The loading surface of a tilting deck, laid over a welded tube frame.

- Frame: 1,333 × 696 mm, 60 mm high, level on top. The end tubes' long edges are rounded to 4 mm. Its largest open field is 480 × 315 mm.
- Load: 1000 kg spread over the deck.
- The surface must also cover the frame's sides and ends, down to its underside where nothing is in the way.
- Both end tubes carry five M10 screw sleeves, 160 mm apart about the centre and 30 mm below the frame's top.
- At one end a thick bent plate is screwed flat against the deck. Its inside bend, of 12 mm radius, begins 51 mm below the frame's top and turns in under the deck.
- It is welded to the frame and used in rain. One per machine, 200 a year.

One sheet folded down on four sides covers the frame and stiffens its own edges. I use S235, 2 mm thick, laser-cut and folded to 1,337 × 704 × 62 mm. It is painted together with the frame after welding, against the rain.

The load is 9,810 N over that area, or 10.4 kPa. Taken as a strip across the 315 mm field, held at both edges, the sheet sees about 129 MPa, so plain steel is enough. At 1.5 mm it would be about 230 MPa, right at yield.

The 2 mm inside radius leaves 2 mm between frame and skirt along the sides. At the ends the tubes' rounded edges clear that radius, but frame and pan both measure 1,333 mm there: with plus-minus tolerances, a frame 1 mm too long wouldn't go into a pan of the nominal size. So I give the pan a tolerance of +1/0 mm, measured between its end skirts, and ask the frame's designer for 0/−2 mm over the end tubes. The longest frame then just goes into the shortest pan, and the gap is 3 mm at most; it goes to the end without the bent plate. The long sides lap over the ends with 0.5 mm corner gaps.

At the end with the bent plate, the skirt stops 9 mm short, where the plate's bend begins. The side skirts' lower corners there are rounded to 9 mm so that they nest in the bend. Both ends have five 11 mm holes for the screws.

The part in build123d (millimetres):

```python
"""Deck pan.

The origin is the middle of its top face, 2 mm above the frame's top; +X points to the end with the bent plate.
The U and V values below are measured along and up from the deck's pivot, where the frame's top is at V = 130.
"""

import math
from build123d import *

DECK_U, DECK_Y, DECK_V, PAN_T, PAN_R = (-1149, 188), 352, (70, 132), 2, 2
SKIRT_CORNER, TOE_SKIRT_V, CORNER_GAP = 9, 79, 0.5
END_HOLES_Y, END_HOLE_V, END_HOLE_D = (-320, -160, 0, 160, 320), 100, 11
SIDES = (-1, 1)
DOWN = (Align.CENTER, Align.CENTER, Align.MAX)


def sin(degrees):
    return math.sin(math.radians(degrees))


def cos(degrees):
    return math.cos(math.radians(degrees))


def polar(r, degrees, centre=(0, 0)):
    return (centre[0] + r * cos(degrees), centre[1] + r * sin(degrees))


def heading(a, b):
    return math.degrees(math.atan2(b[1] - a[1], b[0] - a[0]))


def place(origin, z_dir=(0, 0, 1), x_dir=(1, 0, 0)):
    return Plane(origin, x_dir=x_dir, z_dir=z_dir).location


def along(x, y, z, way=1):
    """Z runs along the machine, the given way; X runs across it."""
    return place((x, y, z), (way, 0, 0), (0, 1, 0))


def bent(line, t, r, plane):
    """Section of a folded sheet: the metal lies to the left of the line, r is the inside radius."""
    ways = [heading(a, b) for a, b in zip(line, line[1:])]
    with BuildSketch(plane) as section:
        with BuildLine():
            ends = []
            for off in (0, t):
                first = here = polar(off, ways[0] + 90, line[0])
                for corner, a, b in zip(line[1:], ways, ways[1:]):
                    turn = (b - a + 180) % 360 - 180
                    hand = math.copysign(1, turn)
                    outer = r + t if turn > 0 else r
                    centre = polar(outer, a + 90 * hand, polar(-outer * math.tan(math.radians(abs(turn) / 2)), a, corner))
                    arc = [polar(outer - hand * off, a - 90 * hand + turn * f, centre) for f in (0, 0.5, 1)]
                    Line(here, arc[0])
                    ThreePointArc(*arc)
                    here = arc[2]
                last = polar(off, ways[-1] + 90, line[-1])
                Line(here, last)
                ends.append((first, last))
            for a, b in zip(*ends):
                Line(a, b)
        make_face()
    return section.sketch


def open_box(length, width, height, t, r, short_end=0):
    """A sheet with its four edges folded down from z = 0; the long sides lap over the ends."""
    x, y, bend = length / 2, width / 2, r + t
    with BuildPart() as box:
        extrude(bent([(y, -height), (y, 0), (-y, 0), (-y, -height)], t, r, Plane.YZ), amount=x - bend, both=True)
        extrude(bent([(x, short_end - height), (x, 0), (-x, 0), (-x, -height)], t, r, Plane.XZ), amount=y - bend, both=True)
        with Locations(*[(0, s * (y - t / 2), -bend) for s in SIDES]):
            Box(length, t, height - bend, align=DOWN)
        for s, cut in zip(SIDES, (0, short_end)):
            with Locations((s * (x - t / 2), 0, -bend)):
                Box(t, width - 2 * (t + CORNER_GAP), height - bend - cut, align=DOWN)
    return box.part


length, depth = DECK_U[1] - DECK_U[0], DECK_V[1] - DECK_V[0]  # tolerance between the end skirts: 1333 +1/0, for a frame of 1333 0/-2
with BuildPart() as pan:
    add(open_box(length, 2 * DECK_Y, depth, PAN_T, PAN_R, TOE_SKIRT_V - DECK_V[0]))
    fillet(pan.edges().filter_by(Axis.Y).group_by(Axis.Z)[0].group_by(Axis.X)[-1], SKIRT_CORNER)
    with Locations(*[along(0, y, END_HOLE_V - DECK_V[1]) for y in END_HOLES_Y]):
        Hole(END_HOLE_D / 2)

result = pan.part
```
